A toothed wheel on a stepper motor's shaft pushes plastic filament into the hot end of a 3D printer. A ball bearing on a sprung lever presses the filament against it.

- Shaft: 5 mm across, 20 mm long from the motor's face, with a flat 2 mm from the axis that begins 3.5 mm from the face.
- Filament: 1.75 mm across, its centre 6 mm from the shaft's axis and 8 mm from the motor's face.
- Torque: 0.19 N m running, 0.28 N m at most. At least 30 N of push is wanted while running.
- The teeth must grip hard and soft plastics without cutting through, and must not wear smooth on filled ones.
- Room: from 2.5 to 15.8 mm from the motor's face. A heat sink stands just beyond; two long screws hold it and its fan, and the motor too.
- The wheel has to come off for cleaning.

Make 20,000 a year.

The filament's near side lies 6 - 0.875 = 5.125 mm from the axis. A wheel of 10.8 mm reaches 5.4 mm, so its teeth bite 0.28 mm deep, about a sixth of the filament. At the teeth's pitch radius of 5.1 mm, 0.19 N m gives 37 N of push.

Fine teeth share the grip: 34 of module 0.3, hobbed straight across the whole length. I turn the blank from stainless 303, which resists filled plastics better than brass or aluminium and still cuts well.

The wheel is 11 mm long and sits from 4 to 15 mm off the motor's face. The filament then runs 4 mm from its inner end. An M3 set screw stands 8.5 mm from that end and bears on the shaft's flat, with about 2 mm between its hole and the filament's track, so the teeth there are whole. The bore is reamed to 5.05 mm, and the wheel slides off once the screw is loosened and the fan and the heat sink are taken off: it must travel 16 mm to leave the shaft, and has only 0.8 mm of room in front of it.

The model, in CadQuery:

```python
"""Drive gear. z = 0 is its inner end, 4 mm off the motor's face, and z points away from the motor."""

import math
import cadquery as cq

SLIP = 0.05
SHAFT_D = 5
GEAR_MODULE = 0.3
GEAR_TEETH = 34
GEAR_L = 11
GEAR_SET = 8.5
GEAR_D = GEAR_MODULE * (GEAR_TEETH + 2)


def polar(r, degrees):
    return r * math.cos(math.radians(degrees)), r * math.sin(math.radians(degrees))


pitch, step = GEAR_MODULE * GEAR_TEETH / 2, 360 / GEAR_TEETH
flank = [(pitch - 1.25 * GEAR_MODULE, 0.31), (pitch, 0.25), (GEAR_D / 2, 0.11)]
tooth = [(r, -a) for r, a in flank] + flank[::-1]
gear = (
    cq.Workplane("XY")
    .polyline([polar(r, (k + a) * step) for k in range(GEAR_TEETH) for r, a in tooth])
    .close()
    .circle((SHAFT_D + SLIP) / 2)
    .extrude(GEAR_L)
)
set_screw = cq.Workplane("YZ", origin=(0, 0, GEAR_SET)).circle(3 / 2).extrude(GEAR_D / 2)

result = gear.cut(set_screw)
```
